In each pole the copper line strap is bent into a flat U, whose current drives the arc away from the mechanism. If arc or molten metal bridges its legs, that drive is lost. Fill the gap, and carry the arc chute on the same part.

Sizes are in mm: h from the panel, u from the case centre, x from the pole's centre.

- Strap: 14.4 wide. Lower leg's top at h 8.5, flat from u 27.5 to 43.1, where a bend begins. Upper leg's underside at h 12.5. A screw collar, diameter 5.5 and 1 high, stands on the lower leg at u 36.5.
- Chute: two cheeks at x 8 to 9 each side, u 26 to 42.5, and a baffle 20 wide at u 42.5 to 43.5. All stand at h 12.3.
- Bay: 20.4 wide at this height.

The strap is already bent when this part goes in. It runs hot at 125 A. Quantity: 400,000 a year.

A solid block fills the U: 3.8 mm high, from u 28.1 to 43.1. It starts just clear of the U's bend and ends where the next one begins, so it lies flat on the lower leg. Its top is at h 12.3, leaving 0.2 mm under the upper leg for sliding in.

The block is 19.9 mm wide although the strap is only 14.4. The extra width puts a ledge under both cheeks of the chute, and the far end carries 0.6 mm of the baffle's thickness.

The U is closed by then, so the block has to enter from the side, past the screw collar. A groove 6.2 mm wide and 1.5 mm deep runs across the whole underside for this.

It touches hot copper next to an arc, so it is BMC, a thermoset that does not melt. The groove opens downward and the sides narrow downward by 0.5°, so a plain two-part compression mould forms it.

The model, in OpenSCAD:

```openscad
// Loop support.

$fn = 96;

DRAFT = 0.5;
PAD = 6;
BAY_X = 10.4;
STRAP_T = 2.5;
STRAP_R = 2;
LOOP_U = 27.5;
STRAP_SCREW_U = 36.5;
COLLAR_H = 1;
LOOP_TOP = PAD + 2 * (STRAP_T + STRAP_R);
CHUTE_U = [26, 42.5];
SUPPORT_TOP = LOOP_TOP - STRAP_T - 0.2;
eps = 0.01;

// A block with rounded corners, narrowing from top down to bottom.
module rounded_block(xs, us, bottom, top, radius) {
    h = top - bottom;
    hull()
        for (x = [xs[0] + radius, xs[1] - radius], u = [us[0] + radius, us[1] - radius])
            translate([x, u, bottom])
                cylinder(h = h, r1 = radius - h * tan(DRAFT), r2 = radius);
}

// A pocket open at the bottom, narrowing toward top.
module pocket(xs, us, bottom, top) {
    h = top - bottom + eps;
    grow = 2 * eps * tan(DRAFT);
    size = [xs[1] - xs[0] + grow, us[1] - us[0] + grow];
    narrow = 2 * h * tan(DRAFT);
    translate([(xs[0] + xs[1]) / 2, (us[0] + us[1]) / 2, bottom - eps])
        linear_extrude(height = h, scale = [1 - narrow / size[0], 1 - narrow / size[1]])
            square(size, center = true);
}

function about(middle, half) = [middle - half, middle + half];

difference() {
    rounded_block(about(0, BAY_X - 0.45), [LOOP_U + 0.6, CHUTE_U[1] + 0.6],
                  PAD + STRAP_T, SUPPORT_TOP, 1);
    pocket(about(0, BAY_X), about(STRAP_SCREW_U, 3.1),
           PAD + STRAP_T, PAD + STRAP_T + COLLAR_H + 0.5);  // slides over the collar
}
```
